Wanted: the soft facing for the back plate of a worn lifting frame. It must come off for washing.

The plate is 130 mm wide and 407 mm long, with two gentle 20° bends in its lower half. Distances are down from its top edge. Things on its face to keep clear of:

- two screw heads, 7.6 mm across and 2.2 high, at 49 mm, 31 mm each side of the middle;
- two 25 mm straps that leave through slots at 17 mm, 46 mm each side, and run up and outward;
- two 25 mm straps that leave sideways through slots at 190 mm, 55 mm each side.

The waist belt passes some 17 mm behind the plate's last 50 mm, so its padding does not lie between the plate and the wearer.

The wearer's back presses on it with up to 275 N in a deep stoop. He must not feel the screws or the plate's top edge. We make 60 suits a year, one pad each.

The facing has to follow two gentle bends and survive washing, so it is cut flat from 5 mm foam with cloth on both faces, and held by hook-and-loop tape.

Over most of its length it has the plate's full 130 mm width. At the top it narrows to a tongue between the upper straps, which stands 6 mm above the plate and covers the middle of its edge. A straight tongue 44 mm wide would leave 19 mm of that edge bare on each side, where the wearer can feel it. So the tongue's sides slant along the straps, and it is 76 mm wide at the edge; that leaves 3 mm to each strap. Its top corners have a radius of 3 mm, because 8 mm would cut into that width. At the side straps it is notched to 46 mm from the middle over 36 mm of length, so the webbing lies flat on the plate. The belt is behind the plate's last 50 mm, so a pad that ended above it would leave 50 mm of hard plate and its lower edge to bear on the wearer's back. So the pad covers that length too, and stands 6 mm below the edge.

Two 10 mm holes take the screw heads. The foam is 2.8 mm thicker than they are high, so they stay below the surface.

About 50,000 mm² remain. If 275 N spread evenly, that is 5.5 kPa. All other corners have a radius of 8 mm.

CAD program (CadQuery, mm):

```python
"""Back pad."""

import math
import cadquery as cq

BACK_CLAMP_Z = 351
PLATE_SCREW_Y = 31
BACK_PLATE_T = 4
BACK_PLATE_W = 130
BACK_PLATE_TOP = 400
BACK_PAD_T = 5
BACK_PLATE_RUN, BACK_PLATE_TAIL = [(206, 20, 60), (96, -20, 60)], 62
TOP_SLOT_LEAN = 29             # the upper straps run outward at this angle
BACK_TONGUE_W = 76             # at the plate's top edge, 3 short of each upper strap
RIB_SLOT = (55, 210)

SIDES = (-1, 1)
CORNER_R = 8
STEPS = 8


def sin(degrees):
    return math.sin(math.radians(degrees))


def cos(degrees):
    return math.cos(math.radians(degrees))


(upper, angle, radius), (middle, _, lower_radius) = BACK_PLATE_RUN
outer_radius = lower_radius + BACK_PLATE_T     # underside of the pad in the second bend
rib, half = BACK_PLATE_TOP - RIB_SLOT[1], BACK_PLATE_W / 2
notch_end, notch_y = rib + 18, RIB_SLOT[0] - 9


def first(r, turn):
    """A point of the side view, about the axis of the first bend."""
    return upper + r * sin(turn), radius - r * cos(turn)


def second(r, turn):
    """A point of the side view, about the axis of the second bend."""
    x, z = first(radius, angle)
    x += middle * cos(angle) + outer_radius * sin(angle)
    z += middle * sin(angle) - outer_radius * cos(angle)
    return x - r * sin(turn), z + r * cos(turn)


# upper flat: it leaves room for the straps and for the heads of the plate's screws,
# and stands 6 past the plate's top edge
tongue = [(x, BACK_TONGUE_W / 2 - x * sin(TOP_SLOT_LEAN) / cos(TOP_SLOT_LEAN)) for x in (-6, 38)]
left = [
    *tongue,
    (38, half),
    (rib - 18, half),
    (rib - 18, notch_y),
    (notch_end, notch_y),
    (notch_end, half),
    (upper + 40, half),
]
top = (
    cq.Workplane("XY")
    .polyline([(x, -y) for x, y in left] + left[::-1])
    .close()
    .extrude(BACK_PAD_T)
    .edges("|Z")
    .edges().filter(lambda e: 0 < e.Center().x < upper + 30)
    .fillet(CORNER_R)
    .edges("|Z").filter(lambda e: e.Center().x < -5)
    .fillet(3)  # more would narrow the tongue at the plate's edge
    .pushPoints([(BACK_PLATE_TOP - BACK_CLAMP_Z, side * PLATE_SCREW_Y) for side in SIDES])
    .circle(5)
    .cutBlind(BACK_PAD_T)
    .intersect(cq.Workplane("XY", origin=(upper - 150, 0, 0)).box(300, 150, 20))
)


# first bend: the end of the rib's notch is rolled with the sheet
def arc(x, y, start, end):
    turns = [start + (end - start) * i / STEPS for i in range(STEPS + 1)]
    return [(x + CORNER_R * cos(t), y + CORNER_R * sin(t)) for t in turns]


low, high = notch_y + CORNER_R, half - CORNER_R
notch_edges = [
    arc(notch_end - CORNER_R, low, -math.degrees(math.acos((upper - notch_end + CORNER_R) / CORNER_R)), 0),
    [(notch_end, low + (high - low) * i / STEPS) for i in range(STEPS + 1)],
    arc(notch_end + CORNER_R, high, 180, 90),
]


def section(r):
    """The bend's flat outline, cast from the bend's axis on to the level r below it."""
    def cast(x, y):
        return r * math.tan((x - upper) / (radius - BACK_PAD_T / 2)), y

    steps = list(range(STEPS + 1))
    outline = cq.Workplane("XY", origin=(upper, 0, radius - r))
    for edge in notch_edges:
        outline = outline.spline([cast(x, y) for x, y in edge], parameters=steps)
    outline = (
        outline.lineTo(*cast(upper + 24, half))
        .lineTo(*cast(upper + 24, -half))
        .lineTo(*cast(notch_end + CORNER_R, -half))
    )
    for edge in notch_edges[::-1]:
        outline = outline.spline([cast(x, -y) for x, y in edge[::-1]], parameters=steps)
    return outline.close().val()


bend = (
    cq.Workplane("XZ")
    .moveTo(*first(radius, 0))
    .threePointArc(first(radius, angle / 2), first(radius, angle))
    .lineTo(*first(radius - BACK_PAD_T, angle))
    .threePointArc(first(radius - BACK_PAD_T, angle / 2), first(radius - BACK_PAD_T, 0))
    .close()
    .extrude(half + 5, both=True)
    .intersect(cq.Workplane(obj=cq.Solid.makeLoft([section(radius - 10), section(radius + 5)], True)))
)

# the rest, to 6 past the plate's lower edge
bottom = (
    cq.Workplane("XZ")
    .moveTo(*first(radius, angle))
    .lineTo(*second(outer_radius, angle))
    .threePointArc(second(outer_radius, angle / 2), second(outer_radius, 0))
    .line(BACK_PLATE_TAIL + 6, 0)
    .line(0, BACK_PAD_T)
    .lineTo(*second(outer_radius + BACK_PAD_T, 0))
    .threePointArc(second(outer_radius + BACK_PAD_T, angle / 2), second(outer_radius + BACK_PAD_T, angle))
    .lineTo(*first(radius - BACK_PAD_T, angle))
    .close()
    .extrude(half, both=True)
    .edges("|Z and >X")
    .fillet(CORNER_R)
)

result = top.union(bend).union(bottom)
```
